- Joins a landing leg to the underside of a drone's flat lower plate.
- Datum: the point where the leg's axis meets the plate's underside. The axis leans 15.9° from the plate's normal.
- The leg is a carbon tube, 32 mm outside, that ends 25 mm from the datum along its axis.
- The plate is 4.8 mm thick and has three 5.5 mm holes on a 26 mm circle round the datum, 120° apart, the first on the side toward the foot.
- A hard landing puts 900 N along the leg and 120 N m of bending at the plate.
- Outdoors, wet. One design must fit all four corners.
- 240 a year.

Bending governs here, so the tube needs a long grip and the plate a broad foot. The socket is turned from 6061 bar round the leg's axis. Then its top is faced at 15.9°, and three M5 holes are tapped square to that face, so standard screws come straight down through the plate. The slanted face does the aiming; no left or right version is needed.

The tube enters a 32.1 mm bore and is held over 65 mm, with 0.05 mm all round for adhesive. The body is 44 mm across at the plate, where the threads need metal, and steps down to 40 mm after 48 mm. With the full 120 N m on the 40 mm section the stress is about 33 MPa. The threads are 13 mm deep. A 10 mm bore runs on between them to the face. It is kept that narrow because the hole on the foot's side leans toward it: the wall between them is 1.5 mm at the thread's end and 1.3 mm at the end of the drilled hole. A 12 mm bore would thin it to 0.5 mm and 0.3 mm, where drill or tap can break through.

CAD program (build123d, mm):

```python
"""Leg socket. The origin is the datum; z runs up the leg's axis, not square to the plate, and x points to the foot's side."""

import math
from build123d import *

THICK = 4.76
PITCH = {2.5: 0.45, 3: 0.5, 4: 0.7, 5: 0.8, 6: 1, 8: 1.25, 10: 1.5}
TAP_DEPTH = {2.5: 9.5, 3: 7, 4: 9.5, 5: 13, 6: 15}  # of blind holes
Y = Vector(0, 1, 0)
Z = Vector(0, 0, 1)
FRAME_Z = 600
LOWER_Z = FRAME_Z - THICK  # the plate's underside
SKID_X = 360
SKID_Z = 22
LEG_D = 32
LEG_TOP_X = 222
LEG_TOP_HALF = 24
LEG_FOOT_HALF = 111
LEG_RUN = Vector(SKID_X - LEG_TOP_X, LEG_FOOT_HALF - LEG_TOP_HALF, LOWER_Z - SKID_Z)
LEG_SLANT = math.degrees(math.acos(LEG_RUN.Z / LEG_RUN.length))
LEG_SEAT = 24
LEG_CIRCLE, LEG_ANGLES, LEG_CORE = 26, (0, 120, 240), 10  # the socket is bored through between its screws; the one on the foot's side leans toward the bore
LEG_SOCKET_PROFILE = [(LEG_CORE, 7), (44, 7), (44, -48, -1), (40, -48), (40, -90, -1), (LEG_D + 0.1, -90, -0.5), (LEG_D + 0.1, -LEG_SEAT), (LEG_CORE, -LEG_SEAT)]


def outline(points, plane=Plane.XY):
    """A closed outline with its corners rounded or chamfered."""
    with BuildSketch() as sketch:
        with BuildLine():
            Polyline(*[p[:2] for p in points], close=True)
        make_face()
        for u, v, size in (p for p in points if len(p) > 2):
            corner = sketch.vertices().sort_by_distance((u, v, 0))[0]
            fillet(corner, size) if size > 0 else chamfer(corner, -size)
    return plane * sketch.sketch


def half_section(profile, axis=Axis.Z):
    return outline([(p[0] / 2, *p[1:]) for p in profile], Plane.XZ if axis == Axis.Z else Plane((0, 0, 0), Y, -Z))


def on_circle(d, angles):
    return [(d / 2 * math.cos(math.radians(a)), d / 2 * math.sin(math.radians(a))) for a in angles]


def rods(points, along, d, length, mode=Mode.ADD):
    with Locations(*[Plane(p, z_dir=along) for p in points]):
        Cylinder(d / 2, length, align=(Align.CENTER, Align.CENTER, Align.MIN), mode=mode)


def holes(points, along, d, depth):
    rods(points, along, d, depth, Mode.SUBTRACT)


def blind_taps(points, along, m, depth):
    """Tapped holes, drilled three pitches deeper than their thread."""
    holes(points, along, m, depth)
    holes(points, along, m - PITCH[m], depth + 3 * PITCH[m])


face = Plane(Rot(0, LEG_SLANT, 0))
with BuildPart() as socket:
    revolve(half_section(LEG_SOCKET_PROFILE), Axis.Z)
    split(bisect_by=face, keep=Keep.BOTTOM)
    blind_taps([face.from_local_coords(p) for p in on_circle(LEG_CIRCLE, LEG_ANGLES)], -face.z_dir, 5, TAP_DEPTH[5])

result = socket.part
```
